- Closes the underside of a small unmanned aircraft's centre wing; smooth outside, flown in sun and rain.
- Section NACA 4412, chord 347 mm, span 964 mm. The upper skin meets it at the chord plane.
- Datum: leading edge at mid-span, x aft, y sideways.
- These pass through it:
  - fuselage tongue, 171 mm wide, back to x = 59
  - fuselage feet, 19 × 8 mm, at x = 77 and 276, y = ±55
  - boom feet, 10 × 38 mm, at x = 40 and 276, y = ±448
  - motor controllers, 35 × 84 mm, at (153, ±334) and (195, ±170); they go in from below with a 9 mm lug at each end, which is screwed up inside the wing
  - plugs, 22 mm wide, from x = 149 to 226 at y = ±448
  - leads at x = 153, 195 and 222, y = ±14
- Supports run spanwise at x = 50, 92, 132, 174, 216, 256 and 297.
- Air load up to 870 Pa.
- 150 a year, too cheap for hand lay-up.

With hand lay-up ruled out by cost, I vacuum form the skin from ABS in a hollow mould, which gives the smooth outside. Split at the chord plane, it is a tray only about 10 mm deep, so it releases easily. Sun makes bare ABS brittle, so the outside is painted.

The wall is 1.1 mm. Between supports 42 mm apart, 870 Pa bulges it by only about 0.1 mm, taking ABS at 2.2 GPa.

A router then cuts 18 openings, all with corners of at least 2.2 mm radius for its cutter. The fuselage feet get 2 mm of room all round and the boom feet 3 mm. The controllers get 0.5 mm at the sides, to keep the gap in the airflow small, and 1 mm beyond their lugs, which must pass through. Past the case itself that leaves a hole of 36 × 10 mm at each end, open to air and rain. The controller's leads come out of its ends and need that room on the way in, so the holes keep their full width. Once the lugs are screwed up, the fitter closes each of these eight holes with a 6 mm thick plug of closed-cell silicone foam, which stands the controller's heat. It is pushed in flush with the skin and held by a dab of silicone. The model still lacks these plugs. The front notch runs to x = 61.5, which is 2.5 mm past the tongue. Three 20 × 56 mm windows let the leads of both sides down together.

CAD program (build123d, mm):

```python
"""Centre lower skin."""

import math
from functools import cache
from typing import NamedTuple
from build123d import *

SKIN = 1.1
SEAM = 0.08
PLAY = 0.1
PLY = 3
TRIM_R = 2.2
EDGE = 1.3  # half the thickness of a trailing edge
ROOT_CHORD, TIP_CHORD, THICK, CAMBER = 347, 240, 0.12, 0.04  # NACA 4412
CENTRE_HALF = 482
PANEL = 953
TIP_SWEEP = 32
BOOM_Y = 448
NOTCH_X, NOTCH_Y = 60, 86.5  # the pod's tongue lies in this notch
ROOT_RIB, BOOM_RIB = NOTCH_Y + PLY / 2, 2 * BOOM_Y - CENTRE_HALF + PLY / 2
CENTRE_RIBS = dict(root=ROOT_RIB, middle=(ROOT_RIB + BOOM_RIB) / 2, boom=BOOM_RIB, end=CENTRE_HALF - PLY / 2)
LIFT_WAYS = dict(front=153, rear=195)
SIGNAL_WAY = 222
LOOM_RISE = 14
LEAD_PITCH = 5
POD_BOLTS = (77, 276)
POD_BOLT_Y = 55
POD_RIB_T = 8
POD_FOOT = 19
BOOM_BOLTS = dict(front=40, rear=276)
FOOT_T = 10
FOOT_W = 38
FIN_SWEEP = 0.238
FIN_CHORD = 190
FIN_THICK = 0.10
FIN_FROM = 16
FIN_TO = 260
FLAP_CHORD = 34
STAB_HALF = 353
STAB_CHORD = 174
STAB_THICK = 0.11
ELEVATOR_LINK = 157
HINGE_GAP = 0.5
BEVEL = 33
ARM = 16
HORN_T = 2
LINK_BASE = 50
HORN_FOOT, HORN_FLOOR = 12, 1.2  # the horn's foot, and what its slot leaves of the surface
SERVO_Y = 2.5
LUG = 3
TRAY_RIM = 8
POCKET = (-23.5, 12), (-3.6, 23.4)  # in the fin, so that its servo passes straight through


class Servo(NamedTuple):
    """A flat servo with two lugs: the ends of its case along x, its height along the shaft, its thickness, and N m at stall."""
    name: str
    front: float
    rear: float
    high: float
    thick: float
    torque: float

    def lugs(self):
        return [(x, SERVO_Y + self.high / 2) for x in (self.front - LUG, self.rear + LUG)]

    def rib(self):
        return Pos(0, SERVO_Y + self.high + TRAY_RIM + PLY / 2, 0) * RIB


WING_SERVO = Servo("Wing servo", -22.5, 7.5, 35, 10, 1.2)
LIFT_ESC = (35, 84, 19)
ESC_LUG = (9, 2)


def cos(a):
    return math.cos(math.radians(a))


def tan(a):
    return math.tan(math.radians(a))


def spot(frame, x=0, y=0, z=0):
    """A point of a frame, in the frame's parent."""
    return (frame * Pos(x, y, z)).position


def way(frame, x=0, y=0, z=0):
    return (spot(frame, x, y, z) - frame.position).normalized()


RIB, ACROSS = Location(Plane.XZ), Location(Plane.YZ)  # a flat piece that stands along the chord, or across it


@cache
def foil(chord, thick, camber=0, wall=0, last=1, count=20, bed=0):
    """Points round a NACA four-digit section, from the trailing edge along the underside; wall moves them inward,
    and bed lifts a wing's flat underside further, for a thicker bond line."""
    end = min(last, 1 - wall / chord)

    def point(u):
        s = end * (1 - math.cos(u * math.pi / 2))
        half = 5 * thick * chord * (0.2969 * s**0.5 - 0.126 * s - 0.3516 * s**2 + 0.2843 * s**3 - 0.1036 * s**4) + EDGE * s
        arch = camber * chord * (1 - ((s - 0.4) / (0.4 if s < 0.4 else 0.6)) ** 2)
        return Vector(s * chord, arch + math.copysign(half, u))

    points = []
    for k in range(-count, count + 1):
        along = (point(k / count + 1e-4) - point(k / count - 1e-4)).normalized()
        inside = point(k / count) + Vector(along.Y, -along.X) * (wall + (bed * min(1, (2 * k / count) ** 2) if camber and k < 0 else 0))
        points.append((inside.X, inside.Y))
    return tuple(points)


def foil_wire(points):
    points = [Vector(p) for p in points]
    return Wire([Edge.make_spline(points, parameters=list(range(len(points)))), Edge.make_line(points[-1], points[0])])


def panel_foil(y, wall=0, **more):
    chord = ROOT_CHORD + (TIP_CHORD - ROOT_CHORD) * y / PANEL
    return [(x + TIP_SWEEP * y / PANEL, z) for x, z in foil(chord, THICK, CAMBER, wall, **more)]


def centre_foil(y, wall=0, **more):
    return panel_foil(0, wall, **more)


def fin_foil(y, wall=0, **more):
    return [(x + FIN_SWEEP * y, z) for x, z in foil(FIN_CHORD, FIN_THICK, 0, wall, **more)]


def stab_foil(y, wall=0, **more):
    return foil(STAB_CHORD, STAB_THICK, 0, wall, **more)


SPANS = {centre_foil: (-CENTRE_HALF, CENTRE_HALF), panel_foil: (0, PANEL + 35), fin_foil: (FIN_FROM, FIN_TO), stab_foil: (PLAY - STAB_HALF, STAB_HALF - PLAY)}
INSIDE = dict(last=0.96, bed=0.25)


@cache
def aerofoil(section, wall=0):
    """The solid of a flying surface, or the room inside it; it runs on past both ends."""
    (start, end), past = SPANS[section], 15 + wall
    more = INSIDE if wall > SKIN else {}
    inner = (start / 2, 0, end / 2) if section is centre_foil else ()
    return Solid.make_loft([foil_wire([(x, y, z) for x, z in section(y, wall, **more)]) for y in (start - past, *inner, end + past)], ruled=not inner)


def heights(section, y, *xs, wall=0):
    """The lower and the upper surface, where they are closest among the places xs."""
    points = section(y, wall, count=100)

    def at(x, run):
        return next(a[1] + (b[1] - a[1]) * (x - a[0]) / (b[0] - a[0]) for a, b in zip(run, run[1:]) if b[0] >= x)

    return max(at(x, points[100::-1]) for x in xs), min(at(x, points[100:]) for x in xs)


def block(x0, x1, y0, y1, z0, z1):
    return Solid.make_box(x1 - x0, y1 - y0, z1 - z0, Plane((x0, y0, z0)))


def patch(x0, x1, y0, y1, r=0):
    """A rectangle by its edges, with rounded corners."""
    return outline(((x0, y0), (x1, y0), (x1, y1), (x0, y1)), r)


def outline(points, r=0):
    face = Face(Wire.make_polygon(points))
    face = face if face.normal_at().Z > 0 else Face(Wire.make_polygon(points[::-1]))
    return face.fillet_2d(r, face.vertices()) if r else face


def disc(x, y, d):
    return Face(Wire.make_circle(d / 2, Plane((x, y, 0))))


def prism(face, frame, start, end):
    return Solid.extrude(frame * Pos(0, 0, start) * face, way(frame, z=1) * (end - start))


def plate(face, thickness, within=None, plus=(), less=()):
    """A flat piece about its middle plane: an outline, cut to size, with its tabs and openings."""
    with BuildPart() as piece:
        with BuildSketch(Plane.XY.offset(-thickness / 2)):
            add(face)
            if within:
                add(within, mode=Mode.INTERSECT)
            for tab in plus:
                add(tab)
            for opening in less:
                add(opening, mode=Mode.SUBTRACT)
        extrude(amount=thickness)
    return piece.part


class Flap:
    """A control surface: its hinge frame stands on the hinged skin, at the linkage."""

    def __init__(self, section, chord, link_y, servo_z, horn, unit):
        self.section, self.chord, self.link_y, self.horn, self.unit = section, chord, link_y, horn, unit
        self.slope = (section(100)[0][0] - section(0)[0][0]) / 100
        self.sweep = math.degrees(math.atan(self.slope))
        self.low, self.top = heights(section, link_y, self.x(link_y))
        self.frame = Pos(self.x(link_y), link_y, self.top) * Rot(0, 0, -self.sweep)
        self.servo = self.frame * Pos(-LINK_BASE, 0, servo_z - self.top)

    def x(self, y):
        return self.section(y)[0][0] - self.chord

    def profile(self):
        """Its wedge: the nose is bevelled away from the hinge."""
        wide, deep = self.chord * cos(self.sweep), self.top - self.low
        heel = HINGE_GAP + deep * tan(BEVEL)
        under = heights(self.section, self.link_y, self.x(self.link_y) + heel)[0] - self.top
        return ((HINGE_GAP, 0), (HINGE_GAP - under * tan(BEVEL), under), (wide, -self.top - EDGE), (wide, -self.top + EDGE))

    def slot(self):
        """Where the horn's foot starts and ends, and the floor that it stands on."""
        nose, heel, _, over = self.profile()
        start, end = heel[0] + 4, heel[0] + 4 + HORN_FOOT
        return start, end, over[1] * (end + 1 - nose[0]) / (over[0] - nose[0]) - HORN_FLOOR

    def along(self, y):
        """How far along the hinge the station y lies."""
        return (y - self.link_y) / cos(self.sweep)

    def cut_out(self, start, end):
        """What the skins lose to it."""
        x0, x1 = (self.x(y) - HINGE_GAP / cos(self.sweep) for y in (start, end))
        return outline(((x0, start), (x0 + self.chord + 9, start), (x1 + self.chord + 9, end), (x1, end)), TRIM_R)

    def pocket(self):
        """The opening over its servo; its ends lean with the hinge."""
        at, ((x0, x1), (y0, y1)) = spot(self.servo), POCKET
        return outline([(at.X + x + self.slope * y, at.Y + y) for x, y in ((x0, y0), (x1, y0), (x1, y1), (x0, y1))], TRIM_R)

    def spar_frame(self):
        return self.frame * Pos(-HINGE_GAP - PLY / 2, 0, -self.top) * ACROSS


ELEVATOR = Flap(stab_foil, FLAP_CHORD, ELEVATOR_LINK, 0, -ARM, WING_SERVO)


def skin(section, side, openings):
    """The upper (1) or lower (-1) skin of a flying surface."""
    start, end = SPANS[section]
    aft = ELEVATOR.x(0) - HINGE_GAP if section is stab_foil else 400
    with BuildPart() as piece:
        add(aerofoil(section))
        add(aerofoil(section, SKIN), mode=Mode.SUBTRACT)
        add(block(-10, aft, start, end, *sorted((side * SEAM, side * 50))), mode=Mode.INTERSECT)
        for opening in openings:
            add(prism(opening, Pos(), -20, 40), mode=Mode.SUBTRACT)
    return piece.part


def controller_y(part):
    """The rear rotor's controller lies in the inner bay, the front one's in the outer."""
    return (CENTRE_RIBS["middle"] + CENTRE_RIBS["root" if part == "rear" else "boom"]) / 2


def window(x, y, long, wide, r=0):
    """A rectangle by its middle."""
    return patch(x - long / 2, x + long / 2, y - wide / 2, y + wide / 2, r)


def centre_openings(side):
    openings = [patch(-9, NOTCH_X + (side < 0) * PLY / 2, -NOTCH_Y, NOTCH_Y, TRIM_R)]  # deeper below, to clear the fillet at the foot of the tongue's rear face
    if side < 0:  # feet, controllers, sockets and the loom; foam plugs close what the controllers' cases leave open at their ends
        for s in (1, -1):
            openings += [window(x, s * POD_BOLT_Y, POD_FOOT + 4, POD_RIB_T + 4, TRIM_R) for x in POD_BOLTS]
            openings += [window(x, s * BOOM_Y, FOOT_T + 6, FOOT_W + 6, 3) for x in BOOM_BOLTS.values()]
            openings += [window(x, s * controller_y(part), LIFT_ESC[0] + 1, LIFT_ESC[1] + 2 * ESC_LUG[0] + 2, 3) for part, x in LIFT_WAYS.items()]
            openings.append(patch(LIFT_WAYS["front"] - 7, SIGNAL_WAY + 7, s * BOOM_Y - 14, s * BOOM_Y + 14, 5))
        openings += [window(x, 0, 4 * LEAD_PITCH, 4 * LOOM_RISE, 5) for x in (*LIFT_WAYS.values(), SIGNAL_WAY + 4)]
    return openings


@cache
def make_centre_lower_skin():
    return skin(centre_foil, -1, centre_openings(-1))


def horn(surface):
    """Its eye, tapped M2, stands square under the hinge."""
    x0, x1, floor = surface.slot()
    skin_z = surface.profile()[1][1] - 1
    corners = ((x0, floor), (x1, floor), (x1, skin_z), (1.5, surface.horn - 3.1), (-2.5, surface.horn - 2.2), (-2.5, surface.horn + 2.2), (x0, skin_z))
    return plate(outline(corners), HORN_T, plus=[disc(0, surface.horn, 7)], less=[disc(0, surface.horn, 2)])


def unit(name, grams, finish="black plastic", material="ABS", *threads, **more):
    return {"bought": name, "grams": grams, "finish": finish, "material": material, **({"threads": list(threads)} if threads else {}), **more}


result = make_centre_lower_skin()
```
